- One of two equal cheeks of a bell crank that turns an air cylinder's push into a toggle's.
- Datum: shaft axis; x toward the cylinder's pin, angles anticlockwise.
- Shaft: Ø16, with a 5 x 5 x 10 key on the x side.
- Cylinder pin: Ø12, sliding fit, at x 71.5; 935 N a cheek.
- Crank pin: end ground to 11.03, pressed in, 20 mm from the shaft at 109°; up to 6 kN a cheek.
- Across the plane: 12.1 mm between the crank pin's shoulder and a thrust washer, with 0.1 mm of play wanted.
- End stop: a Ø12 pin, its centre 18.5 mm from the cylinder pin's at 31°.
- Stroke stop: a tip of radius 8 meets the lower edge, centre at (53.0, −21.2).
- Valve stem: a tip of radius 2 meets the upper edge, centre at (65.6, 14.7).
- 600 a year; swings 59.5° a stroke.

Two arms meet at one hub, so I draw each as two circles with their tangents. The hub has a radius of 15 mm, the long arm's end 12.5 mm and the crank's eye 10.5 mm. The end radius sets where the stop pin halts the lever, and the straight edges meet stroke stop and valve stem.

The cheek is milled from C45 flat bar to 12 mm, which leaves the 0.1 mm of play. All three holes are reamed in one set-up, because two cheeks share each pin and must match. The keyway is broached through.

At the hub, 935 N x 71.5 mm = 67 N m bends the section beside the shaft hole: about 45 N/mm². The crank pin presses on 11 x 12 mm with the same 45 N/mm². Both arms are one piece, so the working torque need not pass through the key.

A fillet of 8 mm eases the inside corner between the arms.

The model, in build123d:

```python
"""Lever cheek. Bell crank: the long arm along x takes the cylinder, the short one the connecting link."""

from math import acos, cos, degrees, radians, sin
from build123d import *

UP = (0, 0, 1)
STANDS = (Align.CENTER, Align.CENTER, Align.MIN)


def polar(centre, radius, angle):
    return centre[0] + radius * cos(radians(angle)), centre[1] + radius * sin(radians(angle))


CRANK_R = 20
CRANK_EYE_R = 10.5
CRANK_PIN_D = 12
LEVER_R, LEVER_SPREAD, LEVER_HUB_R, LEVER_END_R, LEVER_T = 71.5, 109, 15, 12.5, 12
SHAFT_D = 16
CHEEK_HOLE_D = CRANK_PIN_D - 1
KEY_W = 5
KEY_HUB_DEPTH = 2.3
CLEVIS_D = 12


def arm(hub_r, tip_r, length, angle=0):
    """Two circles and their tangents: the hub at the origin, the tip so far out at that angle."""
    flank, tip = degrees(acos((hub_r - tip_r) / length)), polar((0, 0), length, angle)
    end = [polar(tip, tip_r, angle + a) for a in (-flank, 0, flank)]
    hub = [polar((0, 0), hub_r, angle + a) for a in (flank, 180, -flank)]
    return Face(Wire([Edge.make_three_point_arc(*end), Edge.make_line(end[2], hub[0]), Edge.make_three_point_arc(*hub), Edge.make_line(hub[2], end[0])]))


def block(x, y, z, mode=Mode.ADD):
    with Locations((sum(x) / 2, sum(y) / 2, sum(z) / 2)):
        Box(*(abs(b - a) for a, b in (x, y, z)), mode=mode)


def facing(point, way, x_way=None):
    """The place whose z runs that way."""
    return Plane(point, x_dir=x_way, z_dir=way).location


def bore(points, way, d, depth):
    """Flat-bottomed or through holes from points on a face."""
    with Locations(*[facing(p, way) for p in points]):
        Cylinder(d / 2, depth, align=STANDS, mode=Mode.SUBTRACT)


with BuildPart() as cheek:
    with BuildSketch():
        add([arm(LEVER_HUB_R, LEVER_END_R, LEVER_R), arm(LEVER_HUB_R, CRANK_EYE_R, CRANK_R, LEVER_SPREAD)])
        fillet(vertices().sort_by_distance(polar((0, 0), LEVER_HUB_R, LEVER_SPREAD / 2))[0], 8)
    extrude(amount=LEVER_T)
    bore([(0, 0, 0)], UP, SHAFT_D, LEVER_T)
    bore([(*polar((0, 0), CRANK_R, LEVER_SPREAD), 0)], UP, CHEEK_HOLE_D, LEVER_T)
    bore([(LEVER_R, 0, 0)], UP, CLEVIS_D, LEVER_T)
    block((0, SHAFT_D / 2 + KEY_HUB_DEPTH), (-KEY_W / 2, KEY_W / 2), (0, LEVER_T), Mode.SUBTRACT)

result = cheek.part
```
